Two 12 V batteries stand side by side on a flat steel floor in a working tracked machine and must not creep. Each is 513 long, 189 wide and 195 high, weighs 33 kg and has upright edges rounded 8. Design what locates them at floor level. From the middle of the pair, a hold-down strap crosses both batteries at half their length and is bolted at 222 to each side; its feet are 4 thick and stand 2 mm above your piece, and the bolts are M8 x 16. The machine works on 25 degree slopes and may jolt the batteries sideways at 2 g. The floor mustn't be drilled here. They are lifted in and out by hand. Ten a year.

Sideways, the pair pushes with 66 x 9.81 x 2 = 1.3 kN, and a low rim all round takes that without covering the batteries. I cut a flat frame from 12 mm S355 and weld it to the floor, which leaves the floor undrilled.

The window is 378.6 x 513.6, so the batteries have 0.3 mm of room on each side: they drop in by hand and can't build up speed before they touch. Its corners are rounded 6, inside the batteries' own 8.

The thickness comes from the strap's bolts. Of their 16 mm, 4 pass the foot and 2 the gap, so 10 remain for thread, and the tip stops 2 above the floor. The rims that carry these two M8 threads are 53 wide; the other two need only 25. The outline is 484 x 563.

The part in build123d (millimetres):

```python
"""Battery frame."""

from functools import cache
from build123d import *

def grid(xs, ys):
    return [(x, y) for x in xs for y in ys]


def pair(half, middle=0):
    return middle - half, middle + half


def rect(xs, ys, r=0):
    return [(xs[0], ys[0], r), (xs[1], ys[0], r), (xs[1], ys[1], r), (xs[0], ys[1], r)]


S355 = "structural steel S355"
DARK = "#383534 paint"
BATTERY = (513, 189, 195)
STRAP_BOLTS = grid(pair(222), (0,))
TRAY_T = 12
PIECES = {}


def listed(entry):
    def enter(make):
        PIECES[make.__name__[5:].replace("_", " ").capitalize()] = entry(make.__name__[5:])
        return cache(make)
    return enter


def made(material, finish, **more):
    """Enters a piece in the parts list as made in the shop."""
    return listed(lambda folder: {"folder": folder, "material": material, "finish": finish, **more})


def outline(corners):
    """A closed sketch; a corner (x, y, r) is rounded."""
    points = [c[:2] for c in corners]
    clockwise = sum((b[0] - a[0]) * (b[1] + a[1]) for a, b in zip(points, points[1:] + points[:1])) > 0
    with BuildSketch() as sketch:
        Polygon(*(points[::-1] if clockwise else points), align=None)
        for x, y, r in (c for c in corners if c[2:] and c[2]):
            fillet(sketch.vertices().sort_by_distance((x, y, 0))[0], r)
    return sketch.sketch


def plate(t, corners, plane=Plane.XY, mode=Mode.ADD):
    """Extrudes an outline to thickness t, half to each side of the plane."""
    extrude(plane.offset(-t / 2) * outline(corners), t, dir=plane.z_dir, mode=mode)


def window(corners, plane=Plane.XY, through=200):
    plate(through, corners, plane, Mode.SUBTRACT)


def holes(d, points=((0, 0),), face=Plane.XY, depth=None):
    with Locations(face), Locations(*points):
        Hole(d / 2, depth)


@made(S355, DARK)
def make_battery_frame():
    with BuildPart() as p:
        plate(TRAY_T, rect(pair(242), pair(BATTERY[0] / 2 + 25), 15))
        window(rect(pair(BATTERY[1] + 0.3), pair(BATTERY[0] / 2 + 0.3), 6))
        holes(8, STRAP_BOLTS)
    return p.part


result = make_battery_frame()
```
